In a winding machine's table, 20 mm thick, a steel post moves 10 mm rearward and back through a window 72 mm wide and 102 mm long, and fingers or snipped wire ends must not get down through it. Measured from the window's front edge with the post forward, the post fills 26 to 64 mm, is 58 mm wide with 8 mm corner radii, and has a ledge behind it up to 78 mm, 0.6 mm above the table's underside, to carry this part. Under the table a recess 86 mm wide and 3 mm deep, with 11 mm corner radii, runs from −16 to 117 mm, with a fixed rail flush below it. Each machine has two such windows, which makes 240 parts a year.

The simplest floor for a moving window is a plate that travels with the post. It must cover the opening at both ends of the 10 mm travel. At 82 × 119 it runs from −14 to 105, so it still overlaps the front edge by 4 when the post is back, and the rear edge by 3 when it is forward. At the sides it overlaps by 5.

The recess is 3 deep and the ledge sits 0.6 up in it, so 2 mm sheet leaves 0.4 above and 0.6 below. The plate therefore slides without touching the table or the rail.

The hole for the post follows its outline with 0.2 of play all round, which keeps out all but the finest wire ends. Two 4.5 holes, 28 apart, take M4 screws into the ledge. The part is flat, so laser cutting finishes it in DC01. It is tumbled to take off the burrs and blackened, a finish that adds almost nothing to the thickness.

CAD program (build123d, mm):

```python
"""Slide apron. It keeps fingers and cut wire ends out of the cabinet under the table.

The origin lies on its underside, midway across the window and, with the post forward, 49 behind the window's front edge; y points rearward.
SLIDE_POST_Y, SLIDE_FRONT and APRON_YS are measured from a line 58 behind that edge.
"""

from build123d import *

def pm(size, middle=0):
    return (middle - size, middle + size)


def grid(xs, ys, zs):
    xs, ys, zs = [v if isinstance(v, (tuple, list)) else (v,) for v in (xs, ys, zs)]
    return [(x, y, z) for x in xs for y in ys for z in zs]


UP = (0, 0, 1)
RIGHT = (1, 0, 0)
BACK = (0, 1, 0)
CLEAR = {3: 3.4, 4: 4.5, 5: 5.5, 6: 6.6, 8: 9, 10: 11}
SLIDE_POST_Y = -9
SLIDE_FRONT = -32
APRON_HALF = 41
APRON_YS = (-72, 47)
APRON_T = 2
APRON_SCREWS = grid(pm(14), 22, 0)


def at(x=0, y=0, z=0, way=UP, turn=0):
    """A place whose z axis points along way."""
    return Plane((x, y, z), x_dir=BACK if way[0] else RIGHT, z_dir=way).location * Rot(0, 0, turn)


def each(points, way=UP, turn=0):
    return [at(*p, way, turn) for p in points]


def rounded(xs, ys, zs, radius, mode=Mode.ADD, plane=Plane.XY):
    """A block with round upright corners."""
    with BuildSketch(plane.offset(min(zs))) as outline:
        with Locations((sum(xs) / 2, sum(ys) / 2)):
            RectangleRounded(abs(xs[1] - xs[0]), abs(ys[1] - ys[0]), radius)
    extrude(outline.sketch, abs(zs[1] - zs[0]), mode=mode)


def pocket(xs, ys, zs, radius, plane=Plane.XY):
    rounded(xs, ys, zs, radius, Mode.SUBTRACT, plane)


def boss(points, way, diameter, length, mode=Mode.ADD):
    with Locations(*each(points, way)):
        Cylinder(diameter / 2, length, align=(Align.CENTER, Align.CENTER, Align.MIN), mode=mode)


def drill(points, way, diameter, depth):
    boss(points, way, diameter, depth, Mode.SUBTRACT)


with BuildPart() as apron:
    rounded(pm(APRON_HALF), [y - SLIDE_POST_Y for y in APRON_YS], (0, APRON_T), 11)
    pocket(pm(29.2), (SLIDE_FRONT - SLIDE_POST_Y - 0.2, 15.2), (0, APRON_T), 8.2)
    drill(APRON_SCREWS, UP, CLEAR[4], APRON_T)

result = apron.part
```
